A robot's shoulder, hip and ankle each hold a pitch drive in an open metal cage; this part closes the cage's inner side and carries the bearing on which the next link's second blade turns. From the pitch axis, with z = 0 amid the drive, x toward the cage's back wall and y toward the link above, the drive is a drum 81.5 mm over its ribs from z = −13.5 to 13.5, with nine M3 threads on a 75 circle, every 40° from 30°, and a cap of 64 reaching to −20.5, whose cables leave at 330° over a tongue that ends at radius 44.7, and whose motor plug, 15 wide, stands out with its lead at 130°, to radius 38 and z = −15.9; the metal cheek starts at z = 13.5, the back wall fills x = 43.2 to 48 and ends at z = −13.5, the roll drive behind it has a flange of 37 that starts at x = 48 and turns with the cage, and a fixed boss of 50 that starts at x = 48.5, the blade starts at z = −26.5, and the fork needs all beyond radius 50.5 on the −x and −y sides. The bearing, 15 × 21 × 4, takes up to 580 N; 60 covers are needed a year, for indoor use.

With 60 a year and a shape full of pockets for cap, tongue, plugs and screw heads, a mould won't pay, so the cover is sintered in PA12. The load allows it: 580 N on a 21 × 4 mm seat is 6.9 MPa.

A 6 mm cheek rises into a dome that ends at z = −26, half a millimetre short of the blade. Inside, the bearing sits from −21 to −25 in a bore of 21.2, which leaves room for glue, since a sintered bore is not accurate enough to press.

A bridge wraps the drum on the sides away from the wall, at least 3.2 mm thick, and stops 0.3 short of the metal cheek, so the screws clamp the cover on the drive and not on the cage. For the same reason the cheek's face is sunk 0.3 mm from x = 42.5 outward: a flat one would lie on the back wall's end too, with no gap. The cheek's edge stops at x = 47.5, because at 48 it would touch the roll drive's flange, with no room for a sintered part's error; now it clears the flange by 0.5 mm and the fixed boss by 1 mm. Nine M3 go through counterbores with 2.8 mm of nylon under their heads. At 330° the rim is notched 15 mm wide for the cables.

The part in FreeCAD (millimetres):

```python
"""Left cage cover."""

import math
import FreeCAD as App
import Part
from FreeCAD import Vector

LINK = 220  # upper arm, thigh and shin, from axis to axis
BODY_L = 27
RIB_CIRCLE = 75
RIB_D = 6.5
RIB_ANGLES = range(20, 360, 40)  # counted from the drive's socket, which lies between two ribs
DUCT_ANGLE = 160
DUCT_R = 36
DUCT_D = 7
CAP_D = 64
CAP_CHAMFER = 2.5
FLANGE_FACE = 7
CAP_LEDGE = -31
WINDOW_FLOOR = -29.7
BOARD_T = 1.6
SOCKET_W = 13.6
SOCKET_H = 5.2
SOCKET_MOUTH = 30.5
PLUG_L = 9
SOCKET_Z = CAP_LEDGE + BOARD_T + SOCKET_H / 2
PLUG_ROOM = SOCKET_W / 2 + 0.7  # half the width of its groove in a cheek
MOTOR_SOCKET = (15, 4, 5.5)
TONGUE_END = 44.7
TONGUE_UNDER = -30.8
TONGUE_PLAY = 0.4
TIE_W, TIE_T, TIE_AT = 2.5, 1, SOCKET_MOUTH + PLUG_L + 0.2
HALF = BODY_L / 2
CHEEK_T = 6
CHEEK_ROUND = 5
CHEEK = HALF + CHEEK_T
DOME_TOP, DOME_FLOOR = -26, -21
IDLER_BEARING = (15, 21, 4)  # 6702
IDLER_SEAT = IDLER_BEARING[1] + 0.2  # room for glue in the sintered seat
HEAD_BORE, HEAD_DEPTH = 6, 3.2  # counterbore for M3
CLEAR = {2: 2.4, 2.2: 2.4, 3: 3.4, 4: 4.5}
ROLL_FACE = 55  # from a pitch axis to the front face of its roll module
CAGE_BACK = ROLL_FACE - FLANGE_FACE
CAGE_SOCKET = 330
CAGE_BRIDGE_TOP = -8
CAGE_NOTCH = 43.5  # from so far out, the cover's rim is open under the cables
WALL_FROM, WALL_PLAY = 42.5, 0.3  # from this x outward, the cheek's face is sunk so much, clear of the back wall's end
COVER_END = CAGE_BACK - 0.5  # the cheek's edge stays clear of the roll module's flange
CAGE_CORNERS = ((-24, 40, 9), (-44.5, 19, 16), (-44.5, -21, 18), (-20, -44.5, 18), (22, -44.5, 18), (CAGE_BACK, -18, 14), (CAGE_BACK, 26, 14), (35, 40, 7))
WINDOW_X = 158


def polar(r, angle):
    return r * math.cos(math.radians(angle)), r * math.sin(math.radians(angle))


def circle_of(d, angles, turn=0):
    return [polar(d / 2, a + turn) for a in angles]


def outline(*corners):
    """A polygon of corners (x, y) or (x, y, radius)."""
    points = [Vector(c[0], c[1], 0) for c in corners]
    ends = []  # where each corner begins and ends
    arcs = []
    for i, corner in enumerate(corners):
        p = points[i]
        if len(corner) < 3:
            ends.append((p, p))
            arcs.append(None)
            continue
        r = corner[2]
        u = (points[i - 1] - p).normalize()
        v = (points[(i + 1) % len(points)] - p).normalize()
        half = u.getAngle(v) / 2
        reach = r / math.tan(half)
        start, end = p + u * reach, p + v * reach
        middle = p + (u + v).normalize() * (r / math.sin(half) - r)
        ends.append((start, end))
        arcs.append(Part.Arc(start, middle, end).toShape())
    edges = []
    for i, arc in enumerate(arcs):
        if arc:
            edges.append(arc)
        edges.append(Part.LineSegment(ends[i][1], ends[(i + 1) % len(ends)][0]).toShape())
    return Part.Face(Part.Wire(edges))


def about_x(*corners):
    """Corners above the x axis, and their mirror images."""
    return [(c[0], -c[1], *c[2:]) for c in corners] + list(corners[::-1])


def oblong(x0, x1, y0, y1):
    return outline((x0, y0), (x1, y0), (x1, y1), (x0, y1))


def slab(face, z0, z1, turn=0):
    solid = face.translated(Vector(0, 0, z0)).extrude(Vector(0, 0, z1 - z0))
    return solid.rotated(Vector(0, 0, 0), Vector(0, 0, 1), turn)


def turned(*profile):
    """Revolves corners (r, z) or (r, z, radius) about the z axis."""
    face = outline(*profile).rotated(Vector(0, 0, 0), Vector(1, 0, 0), 90)
    return face.revolve(Vector(0, 0, 0), Vector(0, 0, 1), 360)


def posts(points, d, z0, z1):
    return [Part.makeCylinder(d / 2, z1 - z0, Vector(x, y, z0)) for x, y in points]


def counterbored(points, face, through, size=3, bore=HEAD_BORE, depth=HEAD_DEPTH):
    return posts(points, CLEAR[size], face, through) + posts(points, bore, face, face + depth)


def rib_holes(socket=0):
    return circle_of(RIB_CIRCLE, RIB_ANGLES, socket)


def domed_cheek(corners):
    """The inner cheek: it covers the module's cap and carries the idler bearing."""
    cheek = slab(outline(*corners), -CHEEK, -HALF)
    rim = [e for e in cheek.Edges if e.CenterOfMass.z < -CHEEK + 0.01]
    cheek = cheek.makeFillet(CHEEK_ROUND, rim)
    dome = turned((0, DOME_TOP), (26.5, DOME_TOP, 14), (35.2, 1 - CHEEK), (0, 1 - CHEEK))
    return cheek.fuse(dome).removeSplitter()


def tongue_room(end):
    half, root = PLUG_ROOM, CAP_D / 2
    return outline(*about_x((root - 3, half + 1), (root + 1, half + 1), (root + 2, half), (end, half)))


def cheek_hollows(socket):
    """The room in a domed cheek for the cap, the idler bearing, the screws, the plugs, the tongue and its tie."""
    room = CAP_D / 2 + 0.5
    hollows = [turned((0, -HALF), (room, -HALF), (room, DOME_FLOOR + CAP_CHAMFER + 0.2), (room - CAP_CHAMFER - 0.2, DOME_FLOOR), (IDLER_SEAT / 2, DOME_FLOOR), (IDLER_SEAT / 2, DOME_FLOOR - IDLER_BEARING[2]),
                      (IDLER_BEARING[1] / 2 - 1.5, DOME_FLOOR - IDLER_BEARING[2]), (IDLER_BEARING[1] / 2 - 1.5, DOME_TOP - 1), (0, DOME_TOP - 1))]
    hollows += counterbored(rib_holes(socket), -CHEEK - 3, -HALF, depth=HEAD_DEPTH + 3)
    hollows.append(slab(oblong(room - 3, LINK - WINDOW_X, -PLUG_ROOM, PLUG_ROOM), HALF + SOCKET_Z - SOCKET_H / 2 - 0.5, -HALF, socket))
    hollows.append(slab(tongue_room(TONGUE_END + TONGUE_PLAY), HALF + TONGUE_UNDER - TONGUE_PLAY, -HALF, socket))
    hollows.append(slab(tongue_room(TIE_AT + TIE_W + TONGUE_PLAY), HALF + TONGUE_UNDER - TIE_T, -HALF, socket))
    for hand in (1, -1):  # the motor's plug lies on another side in a left and a right limb
        hollows.append(slab(oblong(room - 3, DUCT_R + DUCT_D / 2 + 1, -MOTOR_SOCKET[0] / 2 - 0.5, MOTOR_SOCKET[0] / 2 + 0.5), HALF + WINDOW_FLOOR - 0.3, -HALF, socket + hand * DUCT_ANGLE))
    return hollows


def make_left_cage_cover():
    bridge = slab(outline(*CAGE_CORNERS), -HALF, HALF - 0.3)
    bridge = bridge.common(slab(oblong(-60, 20, -60, CAGE_BRIDGE_TOP), -HALF, HALF - 0.3))
    bridge = bridge.cut(Part.makeCylinder((RIB_CIRCLE + RIB_D) / 2 + 0.5, BODY_L + 2, Vector(0, 0, -HALF - 1)))
    piece = domed_cheek(CAGE_CORNERS).fuse(bridge).removeSplitter()
    cuts = cheek_hollows(CAGE_SOCKET)
    cuts.append(slab(oblong(CAGE_NOTCH, ROLL_FACE, -PLUG_ROOM, PLUG_ROOM), -CHEEK, -HALF, CAGE_SOCKET))
    cuts.append(slab(oblong(WALL_FROM, ROLL_FACE, -60, 60), -HALF - WALL_PLAY, 0))
    cuts.append(slab(oblong(COVER_END, ROLL_FACE, -60, 60), -CHEEK - 1, 0))
    for tool in cuts:
        piece = piece.cut(tool)
    return piece.removeSplitter()


result = make_left_cage_cover()
Part.show(result)
```
